The user of a vacuum pump opens or shuts an extra oil feed by hand, without tools. This part is both the handle and the valve. It enters the pump's aluminium body from the side; depths are from that face.

- Bore: 14 mm to a depth of 17, 12 mm to 27, 9 mm to 57, then 6.5 mm. An M10 x 1 thread runs from 27 to 39.
- Oil: arrives at a depth of 74 and leaves at 51, at up to 2.4 bar over the room and 90 °C. None may reach the outside.
- Stop: a fixed 3 mm pin crosses the bore at a depth of 9.5, with its tip 4 mm from the axis. The part must not come out when unscrewed.
- Cover: 2.5 mm thick against the face, with a 25 mm hole.
- The setting must hold while the pump runs.
- Make 4,000 a year.

I make this as a screwed needle, turned in brass, with a plastic handle moulded onto its end. Brass C360 cuts cleanly and runs well in an aluminium thread.

The tip is a cone that grows from 5 to 8 mm. It meets the edge of the 6.5 mm bore at a depth of 57 and shuts the oil off there. Three turns draw it back 3 mm, which takes the tip 1 mm clear of that edge.

A groove 6.5 mm long, 7.6 mm at its root, passes the stop pin. After 3 mm its inner shoulder meets the pin, so the needle can't be screwed out.

An O-ring of 1.5 mm cord seals in the 12 mm bore, outside the thread, and never has to cross the body's thread. It does cross the needle's own thread on its way to the groove, so it is fitted over a thin sleeve that covers the crests. Its groove leaves a fifth of squeeze, and the drag holds the setting.

The head is 24 mm across and turns freely in the cover's hole. Six moulded flutes, 1.5 mm deep, give the fingers a grip. They start 2.5 mm from the body, level with the cover's outside.

The head is PA6-GF30, because a brass one gets too hot to turn by hand. Brass would bring it within about 5 °C of the oil, so up to some 85 °C, where bare metal held for a few seconds should stay below about 55 °C. So the brass ends in a stub, 6 mm across and 12 mm long, inside the plastic. Its knurl takes the turning and its groove the pull. The model joins brass and plastic into one solid, so the stub shows only in the needle by itself.

Beside the stub, the plastic passes 2π x 0.3 W/m K x 0.012 m / ln(24/6) = 16 mW/K to the skin, which sheds 905 mm2 x 13 W/m2 K = 12 mW/K. With the stub at the oil's 90 °C and the room at 40 °C, the skin comes to 40 + 50 x 16/28 = 69 °C. Fingers bear about 70 °C on plastic for a few seconds.

Flanks and flutes have 1° of draft. Six blind holes from the end thin the 9 mm of plastic round the stub to walls of about 3 mm, which keeps it from sinking as it cools.

The model, in build123d:

```python
"""Mode selector."""

from math import cos, radians, sin
from build123d import *

GROOVE_W = 3.3
FINE_GROOVE_W = 2
STOP_PIN_D = 3
SELECTOR_TRAVEL = 3
SELECTOR_BORES = [(14, 17), (12, 27), (9, 57), (6.5, 77)]  # collar, O-ring, chamber, seat: diameter and depth
SELECTOR_GROOVE = -24.5
SELECTOR_STOP = 9.5
SELECTOR_D = 24
SELECTOR_H = 18
COVER_T = 2.5
CUT = Mode.SUBTRACT


def level(z):
    return Plane.XY.offset(z)


def polar(radius, angle, centre=(0, 0)):
    return centre[0] + radius * cos(radians(angle)), centre[1] + radius * sin(radians(angle))


def outline(corners):
    with BuildSketch(mode=Mode.PRIVATE) as sketch:
        Polygon(*[c[:2] for c in corners], align=None)
        for x, y, r in corners:
            if r:
                fillet(sketch.vertices().sort_by_distance((x, y, 0))[0], r)
    return sketch.face()


def turned(profile, at=Location(), mode=Mode.ADD):
    """A profile of (diameter, z), revolved."""
    with BuildPart(mode=Mode.PRIVATE) as body:
        revolve(Plane.XZ * outline([(d / 2, z, 0) for d, z in profile]), Axis.Z)
    add(at * body.part, mode=mode)


def bosses(plane, places, d, height, taper=0, mode=Mode.ADD):
    for place in places:
        extrude(plane * Pos(place) * Face(Wire.make_circle(d / 2)), height, dir=plane.z_dir, taper=taper, mode=mode)


def holes(plane, places, d, depth, taper=0):
    bosses(plane, places, d, -depth, taper, CUT)


def groove(d, root, z, width=GROOVE_W):
    return [(d, z), (root, z), (root, z + width), (d, z + width)]


SELECTOR_SEAT = -SELECTOR_BORES[2][1]
NEEDLE = [(5, SELECTOR_SEAT - 2), (8, SELECTOR_SEAT + 2), (8, -38), (10, -37), (10, -28.5), (8.4, -28.5), (8.4, -26.5),
          (11.9, -26.5), *groove(11.9, 9.6, SELECTOR_GROOVE, FINE_GROOVE_W), (11.9, -16.5), (13.9, -16.5),
          *groove(13.9, 7.6, -SELECTOR_STOP - STOP_PIN_D / 2 - SELECTOR_TRAVEL, STOP_PIN_D + SELECTOR_TRAVEL + 0.5), (13.9, 0.5)]
SELECTOR_STUB = [(6, 0.5), *groove(6, 5, 5.5, FINE_GROOVE_W), (6, 12.5)]  # its knurl is left off
SELECTOR_HEAD = [(SELECTOR_D, 0.5), (SELECTOR_D - 0.6, SELECTOR_H - 1), (SELECTOR_D - 2.6, SELECTOR_H)]
FLUTES, FLUTE_D = [polar(SELECTOR_D / 2 + 2.5, 60 * k) for k in range(6)], 8.6
CORES, CORE_D, CORE_FLOOR = [polar(7.25, 60 * k + 30) for k in range(6)], 3.5, 3.5  # between the flutes

with BuildPart() as needle:  # brass
    turned([(0, NEEDLE[0][1]), *NEEDLE, *SELECTOR_STUB, (0, SELECTOR_STUB[-1][1])])

with BuildPart() as head:  # PA6-GF30, moulded round the stub to keep the fingers off hot brass
    turned([*SELECTOR_HEAD, (0, SELECTOR_H), (0, SELECTOR_STUB[-1][1]), *SELECTOR_STUB[::-1]])
    holes(level(SELECTOR_H), FLUTES, FLUTE_D, SELECTOR_H - COVER_T, 1)
    holes(level(SELECTOR_H), CORES, CORE_D, SELECTOR_H - CORE_FLOOR, 1)

with BuildPart() as p:  # one piece once moulded, so drawn as one solid
    add(needle.part)
    add(head.part)

result = p.part
```
